- Cover that holds the collar of a jacking screw against a crusher's rear wall, so that the screw can turn but not travel.
- Datum: the wall's outer face and the screw's axis, which is square to it.
- Inside: the screw's collar, 80 mm across and 25 mm long, between two bronze washers of the same diameter, each 4.76 mm thick. They need 0.8 mm of end play, and grease from a gun held above.
- The screw's 48 mm stem passes out to the rear; its hexagon starts 59.8 mm from the wall.
- The wall has four M20 threads on a 105 mm square. Ribs leave at least 170 mm free round the axis.
- Load: 50 kN away from the wall while the screw jacks.
- Stands outdoors in rock dust.
- Two per machine, so 40 a year.

When the screw pushes, its collar tries to leave the wall with 50 kN, and this cap is what stops it. I make it a solid S355 block, 152.4 mm square and 50.8 mm thick, sawn from flat bar and milled from the back.

The room for the collar is 82 mm wide and 35.32 mm deep: 25 mm of collar, two washers and 0.8 mm of play. The remaining floor is 15.5 mm thick. The washer presses about 9 mm inside the room's wall, so bending is near 50 kN x 9 mm / (π x 82 mm x 40 mm²) = 44 MPa.

The 48.2 mm hole leaves only 0.1 mm round the stem, which gives grit little way in. The cap ends 9 mm before the hexagon, so a socket goes fully on.

Four 22 mm holes take the M20 screws. An M10 x 1 grease port enters the top edge midway between two of them and opens into the room at half its depth.

The part in build123d (millimetres):

```python
"""Thrust cap."""

from collections import namedtuple
from build123d import *

Round = namedtuple("Round", "d length")
Bore = namedtuple("Bore", "d depth")
Port = namedtuple("Port", "spot thread pitch depth way")
SHEET = 4.76
FLANGE_T = 50.8
SPOT_DEPTH = 3
GREASE_PORT = Port(24, 10, 1, 15, 6)
JACK_COLLAR = Round(80, 25)
COLLAR_PLAY = 0.8
THRUST_CAP, THRUST_SCREWS, THRUST_BORE, COLLAR_ROOM = 152.4, 105, 48.2, Bore(JACK_COLLAR.d + 2, JACK_COLLAR.length + 2 * SHEET + COLLAR_PLAY)
METRIC = {
    6: (10, 4, 5.2, 3.2, 6.4, 12, 1.6, 6.6),
    8: (13, 5.3, 6.8, 4, 8.4, 16, 1.6, 9),
    12: (18, 7.5, 10.8, 6, 13, 24, 2.5, 13.5),
    16: (24, 10, 14.8, 8, 17, 30, 3, 17.5),
    20: (30, 12.5, 18, 10, 21, 37, 3, 22),
    24: (36, 15, 21.5, 12, 25, 44, 4, 26),
    30: (46, 18.7, 25.6, 15, 31, 56, 4, 33),
    36: (55, 22.5, 31, 18, 37, 66, 5, 39),
    48: (75, 30, 38, 24, 52, 92, 8, 52),
}
FLATS, HEAD_H, NUT_H, THIN_H, WASHER_BORE, WASHER_D, WASHER_T, CLEAR = ({d: row[k] for d, row in METRIC.items()} for k in range(8))
X, Y, Z = Vector(1, 0, 0), Vector(0, 1, 0), Vector(0, 0, 1)
ON_FLOOR = (Align.CENTER, Align.CENTER, Align.MIN)


def facing(point, way):
    """A place at point whose z points along way."""
    return Location(Plane(point, x_dir=Y if abs(way.Y) < 0.5 else X, z_dir=way))


def drill(places, way, d, depth):
    """Holes in the piece being built, from each place along way."""
    with Locations(*[facing(p, way) for p in places]):
        Cylinder(d / 2, depth, align=ON_FLOOR, mode=Mode.SUBTRACT)


def drill_port(port, places, way, reach):
    """Spot face, thread, and the drilled way on to the bearing"""
    if port.spot:
        drill(places, way, port.spot, SPOT_DEPTH)
    drill(places, way, port.thread, port.depth)
    drill(places, way, port.way, reach)


THRUST_PORT, THRUST_PORT_REACH = (0, THRUST_CAP / 2, COLLAR_ROOM.depth / 2), (THRUST_CAP - COLLAR_ROOM.d) / 2 + 5

with BuildPart() as cap:
    Box(THRUST_CAP, THRUST_CAP, FLANGE_T, align=ON_FLOOR)
    Hole(THRUST_BORE / 2)
    drill([(0, 0, 0)], Z, *COLLAR_ROOM)
    with GridLocations(THRUST_SCREWS, THRUST_SCREWS, 2, 2):
        Hole(CLEAR[20] / 2)
    drill_port(GREASE_PORT, [THRUST_PORT], -Y, THRUST_PORT_REACH)

result = cap.part
```
